A lifting platform slides in four guides, and each guide needs a post under it. The post is welded to the robot's floor plate and carries an 8 mm cap plate, whose underside must be 155 mm above the floor plate. In a hard stop a guide pushes sideways with up to 0.93 kN, 168 mm above the floor plate and 60 mm to one side of the post's axis. Across the robot there is room from 234.5 to 322 mm off the centre line, between a roller and a swinging arm; the post's axis is at 285 mm. The guide's M8 screws come 2 mm through the cap. One lies 10 mm from the post's axis on the front posts and 26 mm on the rear ones. The yearly need is 1,200.

The push bends the post and, being 60 mm off its axis, also twists it. A closed section handles both, where an angle or channel would twist. I take square box tube, 40 x 40 x 3 mm in S235, sawn to 155 mm with no other work.

At the foot the moment is 0.93 kN x 168 mm = 156 N m. On a section modulus of about 4,810 mm3 that is 32 MPa. The tube keeps 30 mm from the roller and 17 mm from the arm.

Its hollow also solves the screws. The front one comes down inside, where 17 mm from axis to wall exceed the 14 mm it needs. The rear one passes 2 mm outside. A 3 mm fillet weld under the cap would run into it, so the weld must leave out the middle 15 mm of that side. A solid bar would need a hole for the first.

The part in CadQuery (millimetres):

```python
"""Guide stand, drawn lying down: its length runs along x, centred on the origin. In the robot x points up."""

import cadquery as cq

RIB_R = 4.5
BASE_Z = 25
BASE_T = 6
FLOOR = BASE_Z + BASE_T
GUIDE_Z = 194
STAND_SIZE = (40, 40)
STAND_WALL = 3
CAP_PLATE_T = 8
STAND_L = GUIDE_Z - CAP_PLATE_T - FLOOR


def box_tube(width, height, wall, length):
    bore = (
        cq.Workplane("XY")
        .box(length, width - 2 * wall, height - 2 * wall)
        .edges("|X")
        .fillet(RIB_R - wall)
    )
    return cq.Workplane("XY").box(length, width, height).edges("|X").fillet(RIB_R).cut(bore)


result = box_tube(*STAND_SIZE, STAND_WALL, STAND_L)
```
